- Propeller for a freestyle quadcopter, turning clockwise seen from above. 4,000 a year.
- Diameter 88.9 mm, pitch 63.5 mm.
- Lift: 4.5 N at 34,000 rpm, from 37 mN m of torque.
- It sits on a flat motor seat 8.6 mm in diameter, over a 1.5 mm stud that stands 4 mm high.
- Two M2 × 8 cap screws, 5 mm apart, hold it. Their heads are 3.8 mm across. The seat's threads are 3.7 mm deep, and at least 2 mm of thread should engage.
- It hits branches and grass often, and should bend before it shatters.

Blades that hit branches need a tough plastic, so this is polycarbonate, injection moulded in one piece.

Three blades share the lift. Their angle follows the 63.5 mm pitch from about 13 degrees at the tip inward, but is held at 28 degrees inside 19 mm radius, where the full pitch angle would make the blade steep and tall. The blade is widest there, at 10.5 mm seen from above. Thickness falls from 1.7 mm at the root to 0.7 mm at the tip, with 0.3 mm edges, so that the melt still reaches the end.

One blade weighs about 0.4 g with its centre 22 mm out. At 3,560 rad/s it pulls with about 110 N, or some 14 MPa where it leaves the hub.

The hub is 5.6 mm high, which leaves 2.4 mm of screw in the threads. At 10.4 mm across it carries both heads. It has 1 degree of draft both ways from the blades' height, and two blind cores from below keep it from sinking.

The model, in build123d:

```python
"""Clockwise propeller."""

from math import atan, cos, degrees, pi, radians, tan
from build123d import *

M2_CLEAR = 2.2
DRAFT = 1
STUD_D = 1.5
PROP_D, PROP_PITCH, BLADES = 88.9, 63.5, 3
HUB_D, HUB_H, PROP_SCREWS, HUB_CORE = 10.4, 5.6, 5, (2.8, 2.2, 4)  # cores: distance, diameter, depth
BLADE_Z, ROOT_ANGLE, CAMBER, EDGE_T, EDGE_NOSE = 2.6, 28, 0.04, 0.3, 0.2
BLADE_ROWS = [(3.8, 2.1, -2.4, 1.7), (8, 3.7, -3.6, 1.5), (13, 5, -4.6, 1.3), (19, 5.5, -5, 1.2), (26, 5, -4.5, 1.1), (33, 4.2, -3.7, 1),
              (39, 3.3, -3.1, 0.9), (42.6, 2.6, -2.7, 0.8), (PROP_D / 2 - 0.05, 1.3, -2.3, 0.7)]
LOW = (Align.CENTER, Align.CENTER, Align.MIN)


def blade_section(radius, lead, trail, thick):
    """Points (across, height of the mean line, half the height) from the trailing to the leading edge."""
    angle = radians(min(degrees(atan(PROP_PITCH / (2 * pi * radius))), ROOT_ANGLE))
    width, points = lead - trail - 2 * EDGE_NOSE, []
    for s, full in ((0, 0), (0.12, 0.75), (0.35, 0.95), (0.62, 1), (0.88, 0.8), (1, 0)):
        mean = BLADE_Z + width * ((s - 0.5) * tan(angle) + CAMBER * (4 * s * (1 - s) - 0.5))
        points.append((trail + EDGE_NOSE + s * width, mean, (EDGE_T + (thick / cos(angle) - EDGE_T) * full) / 2))
    return points


def blade():
    with BuildPart() as wing:
        for row in BLADE_ROWS:
            points = blade_section(*row)
            with BuildSketch(Plane.YZ.offset(row[0])):
                with BuildLine():
                    back = Spline(*[(y, z + h) for y, z, h in points])
                    face = Spline(*[(y, z - h) for y, z, h in points])
                    Polyline(back @ 0, (row[2], points[0][1]), face @ 0)
                    Polyline(back @ 1, (row[1], points[-1][1]), face @ 1)
                make_face()
        loft()
    return wing.part


def make_anticlockwise_propeller():
    distance, core_d, core_depth = HUB_CORE
    with BuildPart() as propeller:
        with BuildSketch(Plane.XY.offset(BLADE_Z)) as waist:
            Circle(HUB_D / 2)
        extrude(amount=HUB_H - BLADE_Z, taper=DRAFT)
        extrude(waist.sketch, -BLADE_Z, taper=DRAFT)
        fillet(propeller.edges().sort_by(Axis.Z)[-1], 0.3)
        with PolarLocations(0, BLADES):
            add(blade())
        Cylinder(STUD_D / 2 + 0.02, HUB_H, align=LOW, mode=Mode.SUBTRACT)
        with BuildSketch(), PolarLocations(PROP_SCREWS / 2, 2, 90):
            Circle(M2_CLEAR / 2 + HUB_H * tan(radians(DRAFT)))
        extrude(amount=HUB_H, taper=DRAFT, mode=Mode.SUBTRACT)
        with BuildSketch(), PolarLocations(distance, 2):  # cored from below
            Circle(core_d / 2)
        extrude(amount=core_depth, taper=DRAFT, mode=Mode.SUBTRACT)
    return propeller.part


result = mirror(make_anticlockwise_propeller(), Plane.XZ)
```
